Each arm of a bicycle rim brake swings on one of these, 400,000 a year. Behind its head come, in order, a plastic bush with a 1 mm flange of 17 mm diameter and a bore of 8.17 mm, countersunk 0.3 mm deep to 8.9 mm under the head, that reaches 3.8 mm into the 4 mm arm, 0.1 mm of end play, a 1.6 mm washer, a post 10.5 mm long that is tapped M8 × 1 except for its first 1.5 mm, a 4 mm plate with an 8.4 mm hole, and an M8 × 1 nut 4 mm high and 13 mm across flats. The arm pushes sideways with up to 750 N and tilts with about 15 N m, and the other arm's eye comes within 11.6 mm of the axis in front; the head is in plain view and gets rain and salt.

The stack behind the head adds up to 25.2 mm, so a 27 mm shank brings its tip just through the nut. The first 6.5 mm are plain: the bush runs on a smooth surface, and the thread starts before the post's own thread does.

The weakest place is the 6.8 mm thread core at the mouth of the post. Tilt and side load at their worst add up to 15 + 0.75 × 5 = 19 N m there, and 19,000 / 30.5 mm³ = about 620 MPa. That calls for class 10.9, which yields at 940, so the bolt is headed from 23MnB4 and hardened.

The head is a hexagon of 13 mm, so one size of spanner fits head and nut. Its corners reach 7.5 mm from the axis, well clear of the other arm. It is 2.7 mm high with a slight dome, low enough to head and trim easily. A 0.4 mm radius under it eases the stress at the shank. Chrome covers the visible end.

CAD program (CadQuery, mm):

```python
"""Pivot bolt."""

from math import asin, cos, sin, sqrt
import cadquery as cq

M8 = 8
TIP_CHAMFER = 0.6
HEAD_AF, HEAD_H, HEAD_CROWN, HEAD_R = 13, 2.7, 0.8, 0.4
PIVOT_L = 27


def screw_tip(size, z):
    return [(size / 2, z + TIP_CHAMFER), (size / 2 - TIP_CHAMFER, z), (0, z)]


corner = HEAD_AF / sqrt(3)
rim = corner + 0.1
crown_r = (rim**2 + HEAD_CROWN**2) / (2 * HEAD_CROWN)
half_angle = asin(rim / crown_r) / 2
crown_mid = (crown_r * sin(half_angle), HEAD_H - crown_r * (1 - cos(half_angle)))

blank = (
    cq.Workplane("XZ")
    .moveTo(0, HEAD_H)
    .threePointArc(crown_mid, (rim, HEAD_H - HEAD_CROWN))
    .lineTo(rim, 0)
    .lineTo(M8 / 2 + HEAD_R, 0)
    .tangentArcPoint((-HEAD_R, -HEAD_R), relative=True)
    .polyline(screw_tip(M8, -PIVOT_L), includeCurrent=True)
    .close()
    .revolve(360, (0, 0, 0), (0, 1, 0))
)
hexagon = cq.Workplane("XY").polygon(6, 2 * corner).extrude(PIVOT_L + 1, both=True)
bolt = blank.intersect(hexagon)

result = bolt
```
